Each jaw of an air gripper is fixed to a pin that turns with it in the body. Measure from the middle of the pin.
- The jaw is 19 mm wide with a 6 mm bore. An M3 set screw with a flat tip bears on the pin at the middle.
- Two PTFE-lined bushes of 6 mm bore carry it, from 10.4 to 17.3 mm on each side.
- Cover plates close the holes 20 mm out on each side.
- The load is 840 N at the rated grip, and an estimated 3.75 kN if something jams.
- It swings 90 degrees and back every few seconds, over two shifts.
- A fitter must be able to push it out through the bushes after the set screw has been tight.
- 1,600 are needed yearly.

In a jam each bush takes 1,875 N, 4.35 mm from the jaw's face. Where the set screw's groove narrows the pin to 5.4 mm, that gives about 530 MPa of bending. The pin also rubs on a PTFE lining, which wants a hard, smooth surface. Both point to 100Cr6: a length of bright bar, faced and grooved on the lathe, hardened, then ground centreless.

The 5.96 mm diameter leaves 0.04 mm of running play. At 39.6 mm long, the pin passes right through both bushes and stops 0.2 mm short of each cover.

A groove 0.28 mm deep runs all round the middle, with a flat floor 3 mm long for the set screw. Any mark the screw leaves stays below the running surface, so the pin still slides out through the bushes. The groove can be met at any angle, and its ends run out on a 2 mm radius. Chamfers of 0.3 mm lead the pin in.

The part in build123d (millimetres):

```python
"""Pivot pin."""

from build123d import *

LEAD = 0.3  # chamfer at each end
RUN = 0.04  # play of a running or sliding fit
PIVOT_D, PIVOT_L = 6, 39.6
PIVOT_GROOVE_D, PIVOT_GROOVE_W, PIVOT_GROOVE_R = 5.4, 3, 2  # flat floor for the set screw, and its run-out

with BuildPart() as pin:
    Cylinder((PIVOT_D - RUN) / 2, PIVOT_L)
    chamfer(pin.edges().filter_by(GeomType.CIRCLE), LEAD)
    with BuildSketch(Plane.XZ):
        with Locations((PIVOT_GROOVE_D / 2 + PIVOT_GROOVE_R, 0)):
            SlotCenterToCenter(PIVOT_GROOVE_W, 2 * PIVOT_GROOVE_R, rotation=90)
    revolve(axis=Axis.Z, mode=Mode.SUBTRACT)

result = pin.part
```
